The tread is the soft running surface of a small roller, nine of which make up the rim of a mecanum wheel.

- The wheel must roll as a circle of 40 mm radius. Roller axes lie 32.5 mm from the wheel axis, at 45° to it.
- It sits on a hard plastic core, 7.6 mm in diameter. From the roller's middle, the core has ribs of 8.8 mm at ±6 mm, and flares to 9 mm collars at ±17 mm.
- It must not creep along the core or leave it.
- Load: up to 66 N on one roller, on smooth indoor floors, with sideways scrub.
- It must grip without marking the floor.
- Length available: 34 mm, between the collars.
- 72,000 a year.

At 72,000 a year the tread is moulded straight on to its core, which removes an assembly step. TPU grips, wears well and runs in an ordinary injection tool. The tool closes on the core's collars, and the plastic fills in round the two ribs, which lock it lengthwise.

The outside follows from the wheel's circle. At the middle the radius is 40 - 32.5 = 7.5 mm. At the ends, 17 mm out along the slanted axis, the circle leaves 5.5 mm. One arc through these three points gives the barrel, which is simple to cut in the tool.

The tread is 3.7 mm thick in the middle and 1 mm at the collars. A thin sharp edge there would tear, so the ends are rounded by 0.6 mm. Neighbouring rollers end a few degrees apart at the floor, and the wheel drops less than 0.1 mm between them.

The part in FreeCAD (millimetres):

```python
"""Roller tread. The barrel's arc keeps the wheel's outline round."""

import math

import FreeCAD as App
import Part
from FreeCAD import Vector

WHEEL_R = 40
ROLLER_CIRCLE = 32.5
ROLLER_R = WHEEL_R - ROLLER_CIRCLE
TREAD_LENGTH, TREAD_END_R = 34, 5.5
COLLAR_D = 9
CORE_D = 7.6
CORE_RIB_D = 8.8
CORE_RIB_AT = 6
END_FILLET = 0.6


def core_outside():
    """The core's outline under the tread: two ribs key the tread, and two collars end it."""
    r, end = CORE_D / 2, TREAD_LENGTH / 2
    half = [(r, CORE_RIB_AT - 1), (CORE_RIB_D / 2, CORE_RIB_AT - 0.5), (CORE_RIB_D / 2, CORE_RIB_AT + 0.5), (r, CORE_RIB_AT + 1), (r, end - 0.4), (COLLAR_D / 2, end)]
    return [(x, -z) for x, z in reversed(half)] + half


def arc(*points):
    """An arc through three (x, z) points."""
    return Part.Arc(*[Vector(x, 0, z) for x, z in points]).toShape()


end = TREAD_LENGTH / 2

# The barrel's arc has its centre on the x axis, beyond the roller's axis
rise = ROLLER_R - TREAD_END_R
barrel_r = (end**2 + rise**2) / (2 * rise)
barrel_x = ROLLER_R - barrel_r

# The end fillet touches the barrel's arc from inside and the flat end
fillet_z = end - END_FILLET
fillet_x = barrel_x + math.sqrt((barrel_r - END_FILLET)**2 - fillet_z**2)
touch = math.atan2(fillet_z, fillet_x - barrel_x)
middle = (touch + math.pi / 2) / 2
x1, z1 = fillet_x + END_FILLET * math.cos(touch), fillet_z + END_FILLET * math.sin(touch)
x2, z2 = fillet_x + END_FILLET * math.cos(middle), fillet_z + END_FILLET * math.sin(middle)

core = Part.makePolygon([Vector(x, 0, z) for x, z in [(fillet_x, -end), *core_outside(), (fillet_x, end)]])
top = arc((fillet_x, end), (x2, z2), (x1, z1))
barrel = arc((x1, z1), (ROLLER_R, 0), (x1, -z1))
bottom = arc((x1, -z1), (x2, -z2), (fillet_x, -end))
section = Part.Face(Part.Wire(core.Edges + [top, barrel, bottom]))
tread = section.revolve(Vector(0, 0, 0), Vector(0, 0, 1), 360)

result = tread
Part.show(result)
```
